On a small outrunner motor, this part joins shaft, magnet ring and propeller. Heights are from the motor's mounting face.

- Shaft: seat 2.016 mm in diameter from 8.5 to 10.5, with a collar below it.
- Steel ring: 15.4 mm inside, 16.4 mm outside, top edge at 8.3.
- Twelve magnets, 2.9 mm wide and 1 mm thick, are glued evenly inside that ring. Their tops are at 7.5, and this part must space them.
- Coil ends stand still below, up to 8.1.
- Propeller: a 9.8 mm hub sits at 10.9, held by two M2 screws 5 mm apart that reach 2 mm down.
- Peak torque 15 mN m, thrust 1.3 N, up to 66,600 rpm.
- Air must flow through to cool the coils.
- Keep it light, since the motor changes speed constantly. 40,000 a year.

Runout matters most at 66,600 rpm, so the shaft bore and the spigot for the steel ring are turned in one chucking. Aluminium 6061-T6 keeps the mass low and takes the M2 threads.

The middle is 2.4 mm thick, from 8.5 to 10.9. That clears the coils by 0.4 mm and gives the screws five turns of thread. The 2.0 mm bore presses on the shaft by 0.016 mm. From the propeller's seat the top slopes down to the rim, where less strength is needed.

Five twin spokes, each leg 0.5 mm wide, leave the rest open for air. At peak torque the ten legs share 15 N mm / 7.5 mm = 2 N, which bends each by under 10 MPa.

The spigot is 15.36 mm across, with 0.04 mm of play for glue. Twelve pockets, 3.0 mm wide, are milled into its lower edge. The fingers left between them space the magnets, and the pocket tops set their height.

The part in CadQuery (millimetres):

```python
"""Rotor bell."""

import math
import cadquery as cq

GLUE_PLAY = 0.04
POLES = 12
MAGNET_W = 2.9
FLUX_OUT, FLUX_IN, FLUX_Z, FLUX_H = 16.4, 15.4, 2.5, 5.8
BELL_TOP, BELL_UNDER, BELL_RIM, BELL_BORE = 10.9, 8.5, 9.3, 14
BELL_SKIRT, FINGER_END, WINDOW_FLOOR, SPOKE_ANGLE = 7.5, 6.5, 8.4, 63
SPOKES, SPOKE_SLOT, SPOKE_W, WINDOW_IN, WINDOW_OUT, WINDOW_R = 5, 2.1, 0.5, 4.7, 7.5, 0.8
SHAFT_SEAT = 2
HUB_D = 9.8
HUB_SCREWS = 5


def polar(r, angle):
    return r * math.cos(math.radians(angle)), r * math.sin(math.radians(angle))


def ring_window(middle, half_in, half_out):
    """A window between the two ring radii, with its half angles at the inner and outer arc."""
    return (
        cq.Workplane("XY", origin=(0, 0, WINDOW_FLOOR))
        .moveTo(*polar(WINDOW_IN, middle - half_in))
        .lineTo(*polar(WINDOW_OUT, middle - half_out))
        .threePointArc(polar(WINDOW_OUT, middle), polar(WINDOW_OUT, middle + half_out))
        .lineTo(*polar(WINDOW_IN, middle + half_in))
        .threePointArc(polar(WINDOW_IN, middle), polar(WINDOW_IN, middle - half_in))
        .close()
        .extrude(BELL_TOP)
        .edges("|Z")
        .fillet(WINDOW_R)
    )


def bell_windows():
    """One slot of a twin spoke, along x, and the window between two spokes."""
    edge = SPOKE_SLOT / 2 + SPOKE_W
    slot = ring_window(0, *(math.degrees(math.asin(SPOKE_SLOT / 2 / r)) for r in (WINDOW_IN, WINDOW_OUT)))
    middle = 180 / SPOKES
    window = ring_window(middle, *(middle - math.degrees(math.asin(edge / r)) for r in (WINDOW_IN, WINDOW_OUT)))
    return slot, window


def make_bell():
    rim, spigot = FLUX_OUT / 2, (FLUX_IN - GLUE_PLAY) / 2
    bell = (
        cq.Workplane("XZ")
        .polyline([
            (SHAFT_SEAT / 2, BELL_TOP), (HUB_D / 2 - 0.3, BELL_TOP),
            (rim - 0.35, BELL_RIM), (rim, BELL_RIM - 0.35),
            (rim, FLUX_Z + FLUX_H), (spigot, FLUX_Z + FLUX_H),
            (spigot, FINGER_END + 0.2), (spigot - 0.2, FINGER_END),
            (BELL_BORE / 2, FINGER_END), (BELL_BORE / 2, BELL_UNDER),
            (SHAFT_SEAT / 2, BELL_UNDER),
        ])
        .close()
        .revolve(360, (0, 0, 0), (0, 1, 0))
    )
    for window in bell_windows():
        for i in range(SPOKES):
            bell = bell.cut(window.rotate((0, 0, 0), (0, 0, 1), SPOKE_ANGLE + i * 360 / SPOKES))
    screws = (
        cq.Workplane("XY", origin=(0, 0, WINDOW_FLOOR))
        .pushPoints([(0, -HUB_SCREWS / 2), (0, HUB_SCREWS / 2)])
        .circle(1)
        .extrude(BELL_TOP)
    )
    # the fingers that are left space the magnets
    gaps = (
        cq.Workplane("XY")
        .polarArray(BELL_BORE / 2 + 0.5, 0, 360, POLES)
        .rect(2.4, MAGNET_W + 0.1)
        .extrude(BELL_SKIRT)
    )
    return bell.cut(screws).cut(gaps)


result = make_bell()
```
